Two of these a year close the top of a small cart's open tower, one along each side. Each runs between two corner castings whose faces are 355 mm apart. A casting is 6 mm thick there and shows a quarter circle of 39 mm radius with one 9 mm hole, 20 mm from both of its straight edges. The straight edges face inward and down. A control panel hangs between the two rails on brackets that bear on the inner side, 20 mm below the top, at 22 and 335 mm from one end; they need some adjustment along the rail. Someone hitting the panel's stop button puts up to 150 N on one rail. Hands often rest on the outside.

The castings set the outline: a quarter round of 40 mm, flat inside and below, rounded where hands touch it. Slotted profile is sold in that section, and its inner slot lets the panel's brackets slide along. I saw it to 355 mm from 6063-T6. A plain bar would need threaded holes for the brackets and would fix their places.

The rail's round stands 1 mm proud of the castings' 39 mm, and edges left as sawn would be sharp there, where hands rest. So I file the curved edge at both ends to a 0.3 mm chamfer before the rail is fitted.

The section's core bore lies 20 mm from both flat faces, in line with the castings' holes. It is 6.8 mm wide, the tapping size for M8, so both ends are tapped 22 mm deep without drilling. An M8 x 25 screw goes through the 6 mm casting and has 19 mm of thread.

A blow of 150 N at mid-span gives 150 x 355 / 4 = 13 Nm, which is little for a 40 mm section.

CAD program (CadQuery, mm):

```python
"""Top rail."""

import math
import cadquery as cq

GRID = 40
HALF = GRID / 2
WEB = 1.5
DIE_R = 0.6
SLOT_MOUTH, SLOT_LIP, SLOT_WIDE, SLOT_SIDE, SLOT_DEEP = 8.2, 2.5, 23, 7.3, 12.25  # inside of the slot
SLOT_FLOOR = SLOT_WIDE - 2 * (SLOT_DEEP - SLOT_SIDE)
CORE_D = 6.8
CORE_TAP = 22
EDGE_BREAK = 0.3  # on the sawn edges that a hand meets
TOWER = 435
BAY_L = TOWER - 2 * GRID

length = BAY_L


def mirrored(half):
    """The corners of one half, followed by their twins across the first axis."""
    return [*half, *[(x, -y) for x, y in reversed(half)]]


def turned(*corners):
    """Revolves (radius, z) corners about Z."""
    return cq.Workplane("XZ").polyline(corners).close().revolve(360, (0, 0), (0, 1))


def slot():
    """The slot that opens toward +x, about the core bore."""
    half = [
        (HALF + 1, SLOT_MOUTH / 2),
        (HALF - SLOT_LIP, SLOT_MOUTH / 2),
        (HALF - SLOT_LIP, SLOT_WIDE / 2),
        (HALF - SLOT_SIDE, SLOT_WIDE / 2),
        (HALF - SLOT_DEEP, SLOT_FLOOR / 2),
    ]
    body = cq.Workplane("XY").polyline(mirrored(half)).close().extrude(length)
    return body.edges("|Z").edges("not >X").fillet(DIE_R)


def corner_void():
    near, far = HALF - SLOT_WIDE / 2 - WEB, WEB
    middle, size = (near + far) / 2, near - far
    return (
        cq.Workplane("XY")
        .center(middle, middle)
        .rect(size, size)
        .extrude(length)
        .edges("|Z")
        .fillet(DIE_R)
    )


def at_lip(edge):
    """True where a slot's mouth meets an outer face."""
    c = edge.Center()
    on_face = min(abs(c.x), abs(c.y)) < 1e-4
    return on_face and any(abs(abs(u - HALF) - SLOT_MOUTH / 2) < 1e-4 for u in (c.x, c.y))


# Quarter round R40 about its inner corner, with a slot in each flat face
side, core = HALF + SLOT_WIDE / 2 + WEB, HALF + SLOT_FLOOR / 2
chamber = (
    cq.Workplane("XY")
    .polyline([
        (side, WEB),
        (GRID, WEB),
        (GRID, GRID - WEB),
        (core, core - WEB),
        (core, SLOT_DEEP + WEB * math.sqrt(2)),
        (side, SLOT_SIDE + WEB * (math.sqrt(2) - 1)),
    ])
    .close()
    .extrude(length)
    .intersect(cq.Workplane("XY").circle(GRID - WEB).extrude(length))
    .edges("|Z")
    .fillet(DIE_R)
)

bar = (
    cq.Workplane("XY")
    .lineTo(GRID, 0)
    .threePointArc((GRID / math.sqrt(2), GRID / math.sqrt(2)), (0, GRID))
    .close()
    .extrude(length)
    .edges("|Z")
    .fillet(2 * DIE_R)
    .cut(chamber)
    .cut(chamber.mirror((1, -1, 0)))
    .cut(cq.Workplane("XY").center(HALF, HALF).circle(CORE_D / 2).extrude(length))
    .cut(corner_void())
)
for turn in (180, 270):
    bar = bar.cut(slot().rotate((0, 0, 0), (0, 0, 1), turn).translate((HALF, HALF, 0)))

# Rounds the lips where they meet the outer faces
bar = bar.edges("|Z").filter(at_lip).fillet(2 * DIE_R)

# Tapped core at both ends
bar = bar.cut(cq.Workplane("XY", origin=(HALF, HALF, 0)).circle(4).extrude(CORE_TAP))
bar = bar.cut(cq.Workplane("XY", origin=(HALF, HALF, length - CORE_TAP)).circle(4).extrude(CORE_TAP))

# Chamfers on the round's edge at both ends, which stands proud of the castings
bar = bar.cut(turned(
    (GRID - 2 * EDGE_BREAK, -EDGE_BREAK),
    (GRID + EDGE_BREAK, -EDGE_BREAK),
    (GRID + EDGE_BREAK, 2 * EDGE_BREAK),
))
bar = bar.cut(turned(
    (GRID + EDGE_BREAK, length - 2 * EDGE_BREAK),
    (GRID + EDGE_BREAK, length + EDGE_BREAK),
    (GRID - 2 * EDGE_BREAK, length + EDGE_BREAK),
))

result = bar
```
